Wanted: a two-blade propeller for a 200 g indoor quadcopter. It hangs under its motor and pushes upward, turning anticlockwise seen from above. Each aircraft has two, so 40,000 a year.

Origin: on the motor's axis, 1.75 mm below the motor's face.

- Motor: 1.5 mm shaft, standing 3.2 mm out of a flat face with M2 threads on a 5 mm circle. M2 × 6 screws come from below, and the threads are 2.5 mm deep.
- Thrust: 0.5 N in hover at about 18,000 rpm, 1 N at about 25,000 rpm.
- Torque available: 7 mN·m.
- Room: a guard stands at radius 42.7 mm; a wall bump at 0.8 m/s pushes it inward by 5 mm. The aircraft's belly is 5.7 mm above the origin.
- It will now and then hit a curtain or a guard, and must not splinter.

Tough blades matter more than stiff ones here, so the material is unfilled PA6, which bends before it splinters. Injection moulding gives the twisted shape in one shot.

The propeller is 74.4 mm long. That leaves 5.4 mm to the guard, just over the 5 mm it moves at 0.8 m/s; at 1 m/s it would reach the blades. The blades are 10.4 mm wide right out to square tips with 3 mm corners, to get the thrust from a limited radius.

The blade angle falls from 21° at 14 mm to about 11° at the tip. From 20 mm outward this is a constant pitch of some 45 mm. Thickness falls from 1.7 mm near the hub to 1.1 mm.

At 25,000 rpm a blade of about 0.4 g pulls with some 55 N. Over 12 mm² at the hub's edge that is 5 MPa, far below what PA6 bears.

The hub is 3.5 mm thick, so an M2 × 6 screw fills the 2.5 mm of thread. Two screws carry the torque; the shaft only centres.

The part in FreeCAD (millimetres):

```python
"""Propeller CCW."""

import FreeCAD as App
import Part
from FreeCAD import Vector
from math import cos, radians, tan

PROP_PCD = 5
SHAFT_D = 1.5
PROP_R, PROP_W, PROP_TIP, PROP_HUB_D, PROP_HUB_H, BLADE_EDGE = 37.2, 10.4, 3, 10.6, 3.5, 0.5
BLADE_ROWS = ((2, 6, 10, 2, 0), (5, 9.2, 14, 1.7, 0.1), (9, 10.6, 18, 1.5, 0.3), (14, 10.6, 21, 1.4, 0.4), (20, 10.6, 19.5, 1.3, 0.5),
              (26, 10.6, 15.5, 1.2, 0.5), (32, 10.6, 12.5, 1.1, 0.4), (38, 10.6, 10.5, 1.1, 0.3))


def spline(points, parameters):
    curve = Part.BSplineCurve()
    curve.interpolate(Points=points, Parameters=parameters)
    return curve.toShape()


def blade_line(radius, width, angle, thick, camber):
    """Leading edge, crest and trailing edge of an anticlockwise blade that points to +y."""
    rise = width / 2 * tan(radians(angle))
    return Vector(-width / 2, radius, rise), Vector(-0.1 * width, radius, 0.2 * rise + camber), Vector(width / 2, radius, -rise)


def blade_section(radius, width, angle, thick, camber):
    lead, crest, trail = blade_line(radius, width, angle, thick, camber)
    land, skin = Vector(0, 0, BLADE_EDGE / 2), Vector(0, 0, thick / 2 / cos(radians(angle)))
    return Part.Wire([spline([lead + land, crest + skin, trail + land], [0.0, 0.4, 1.0]),
                      Part.LineSegment(trail + land, trail - land).toShape(),
                      spline([trail - land, crest - skin, lead - land], [0.0, 0.6, 1.0]),
                      Part.LineSegment(lead - land, lead + land).toShape()])


outline = Part.makeBox(PROP_W, 2 * PROP_R, 10, Vector(-PROP_W / 2, -PROP_R, -5))
outline = outline.makeFillet(PROP_TIP, [e for e in outline.Edges if e.BoundBox.ZLength > 5])

blade = Part.makeLoft([blade_section(*row) for row in BLADE_ROWS], True, False, False, 8)
blade = blade.common(outline)

prop = Part.makeCylinder(PROP_HUB_D / 2, PROP_HUB_H, Vector(0, 0, -PROP_HUB_H / 2))
prop = prop.multiFuse([blade, blade.rotated(Vector(0, 0, 0), Vector(0, 0, 1), 180)]).removeSplitter()

# T-mount: 1.5 shaft, two M2 on 5
holes = [Part.makeCylinder(SHAFT_D / 2 + 0.025, 10, Vector(0, 0, -5))]
for y in (PROP_PCD / 2, -PROP_PCD / 2):
    holes.append(Part.makeCylinder(1.05, 10, Vector(0, y, -5)))
prop = prop.cut(holes)

result = prop
Part.show(result)
```
